- Joins two upright hinge plates into one beam. They carry the front hinge of a tilting frame out from an axle tube.
- Plates: 10 mm thick, 70 mm apart inside. 300 mm behind the hinge each has 136 mm of standing height left beside its cut-out.
- Datum: the hinge axis. The plates offer an unbroken strip along a line that falls 30° to the rear.
- A frame boss turns between the plates and sweeps a radius of 49 mm.
- The axle tube's front face is 350 mm behind the axis.
- Load: 5.6 kN sideways at the hinge when the machine stands across a slope.
- Rain and mud must not collect. Four needed yearly.

Two loose plates would have to bend flatwise. At 300 mm from the hinge that is 5.6 kN × 300 mm on two sections of 136 × 10 mm, about 370 MPa, well past S235's 235 MPa. With a web between them they pull and push instead, about 21 kN each over the 80 mm between their middles.

The web itself carries only shear: 5,600 N / 80 mm / 6 mm = 12 MPa. So a plain laser-cut rectangle of 6 mm S235 is enough, 70 mm wide to fill the gap and welded along both long edges.

Its length is 330 mm. It starts 55 mm from the hinge, 6 mm clear of the turning boss. It stops about 15 mm short of the axle tube, so that water running down the slope of the web drops out instead of standing in a pocket.

The model, in CadQuery:

```python
"""Hinge web, drawn lying flat.

The origin is the middle of its underside; the hinge axis runs along y at x = 220, z = 3.
"""

import cadquery as cq

HINGE_GAP = 70
HINGE_WEB = (55, 385)
HINGE_WEB_T = 6

w = HINGE_WEB[1] - HINGE_WEB[0]
d = HINGE_GAP
t = HINGE_WEB_T

result = cq.Workplane("XY").box(w, d, t, centered=(True, True, False))
```
